Between the shoulder and elbow joints of a robot arm runs a hollow link, which carries up to 83 N m of bending and lets two wire strands, 3 and 1.6 mm across, pass inside. From the middle of the shoulder seam, the shoulder's 79 mm socket has its seat at −4.9 mm and ten radial M4 screws at −0.4 mm, the first at 18°, and the elbow's 65 mm socket has its seat at 146.45 mm and eight radial M3 screws at 142.95 mm, the first at 22.5°; at 180° each socket has a slot, for a 4 mm and a 3 mm dowel. The joints are 90 and 76 mm across, rubber rings 9 and 7 mm wide lie 1.5 mm deep over the seams, the forearm, up to 64 mm across, folds past with its axis 86 mm to the side, and 4,000 links are needed a year.

A round link with two precise ends suits the lathe, so I turn it from thick 6061-T6 tube, drill and tap it, and anodise it.

The middle is 67 mm outside and 56 mm inside. At 83 N m the bending stress there is 83,000 × 33.5 / 506,000 = 5.5 MPa, so the section is chosen for stiffness, not strength. Both ends flare to their joint's diameter. The widest leaves 86 − 45 − 32 = 9 mm to the folded forearm.

Each spigot is 0.04 mm smaller than its socket. Its wall is also the nut for the radial screws: 6 mm for M4 and 4.5 mm for M3, about one and a half diameters in both cases. For that reason the bore is wider only at the shoulder end.

A reamed hole at 180° in each spigot takes a pressed dowel, which fixes the angle between the two joints.

CAD program (CadQuery, mm):

```python
"""Upper tube."""

import cadquery as cq

UPPER_ARM = 243.55
POINT = 0.3  # length of a drill's point, in diameters
BAND_T = 1.5  # depth of the step that the black ring fills
SEAT_SINK = 0.4  # the socket's seat lies this far behind the shoulder
NECK_SHORT = 1.2  # the neck ends short of the ring's far edge
KEY_L = {3: 8, 4: 10}  # a dowel as thick as the seam's screws stands in each spigot and clocks it in a slot of the neck
KEY_OUT = 3.7
KEY_ROOM = 0.7
PORT_KEY = 180
FIT = 0.04  # clearance of a pilot, off the shaft
PIN_PRESS = 0.03


class Module:
    """One size of joint. Its origin is where its axis (z, toward the lid) meets its port's axis (x)."""

    def __init__(self, d, port, band, spigot, flange, seam_screw, seam_screws):
        self.port = port
        self.band = band
        self.spigot = spigot
        self.seam_screw = seam_screw
        self.seam_screws = seam_screws
        self.r = d / 2
        self.step = self.r - BAND_T
        self.seat = -band / 2 - SEAT_SINK  # from the middle of a seam
        self.screw_z = self.seat + flange / 2
        self.neck_end = band / 2 - NECK_SHORT


LARGE = Module(d=90, port=56, band=9, spigot=79, flange=9, seam_screw=(4, 8), seam_screws=10)
MEDIUM = Module(d=76, port=45, band=7, spigot=65, flange=7, seam_screw=(3, 6), seam_screws=8)
UPPER_D = 67
TUBE_RIM = 2
UPPER_BORE = 56
SPIGOT_WALL = 6
UPPER_SPAN = UPPER_ARM - LARGE.port - MEDIUM.port  # seam to seam


def spread(count, start=0):
    return [start + 360 * k / count for k in range(count)]


def seam_angles(j):
    return spread(j.seam_screws, 180 / j.seam_screws)


def lifted(line, z, way=1):
    return [(r, z + way * h) for r, h in line][::way]


def key_depth(j):
    return KEY_L[j.seam_screw[0]] - KEY_OUT + KEY_ROOM


def screw_hole(j, z):
    """A seam screw's hole through the spigot's wall, on the +x side."""
    return cq.Workplane("YZ", origin=(j.spigot / 2, 0, z)).circle(j.seam_screw[0] / 2).extrude(-8)


def key_hole(j, z):
    """The reamed hole for a spigot's dowel, drilled inward on the +x side."""
    d, depth = j.seam_screw[0] - PIN_PRESS, key_depth(j)
    return (
        cq.Workplane("XZ", origin=(j.spigot / 2, 0, z))
        .polyline([(1, 0), (1, d / 2), (-depth, d / 2), (-depth - POINT * d, 0)])
        .close()
        .revolve(360, (0, 0, 0), (1, 0, 0))
    )


def tube_end(j, d):
    """Spigot, ledge, rim and flare at one end of a tube of diameter d, about the middle of the seam."""
    r, half, rise = (j.spigot - FIT) / 2, j.band / 2, j.r - d / 2
    rim = half + TUBE_RIM
    return [(r - 0.6, j.seat), (r, j.seat + 0.6), (r, j.neck_end + 0.2), (j.step, j.neck_end + 0.2), (j.step, half), (j.r, half), (j.r, rim),
            (d / 2 + 0.25 * rise, rim + 0.7 * rise), (d / 2 + 0.07 * rise, rim + rise), (d / 2, rim + 1.4 * rise)]


def upper_tube_lines():
    wide = LARGE.spigot / 2 - SPIGOT_WALL
    return (tube_end(LARGE, UPPER_D) + lifted(tube_end(MEDIUM, UPPER_D), UPPER_SPAN, -1),
            [(wide, LARGE.seat), (wide, 8), (UPPER_BORE / 2, 16), (UPPER_BORE / 2, UPPER_SPAN - MEDIUM.seat)])


outside, inside = upper_tube_lines()

tube = (
    cq.Workplane("XZ")
    .polyline(outside + inside[::-1])
    .close()
    .revolve(360, (0, 0, 0), (0, 1, 0))
)

for j, z in ((LARGE, LARGE.screw_z), (MEDIUM, UPPER_SPAN - MEDIUM.screw_z)):
    for a in seam_angles(j):
        tube = tube.cut(screw_hole(j, z).rotate((0, 0, 0), (0, 0, 1), a))
    tube = tube.cut(key_hole(j, z).rotate((0, 0, 0), (0, 0, 1), PORT_KEY))

result = tube
```
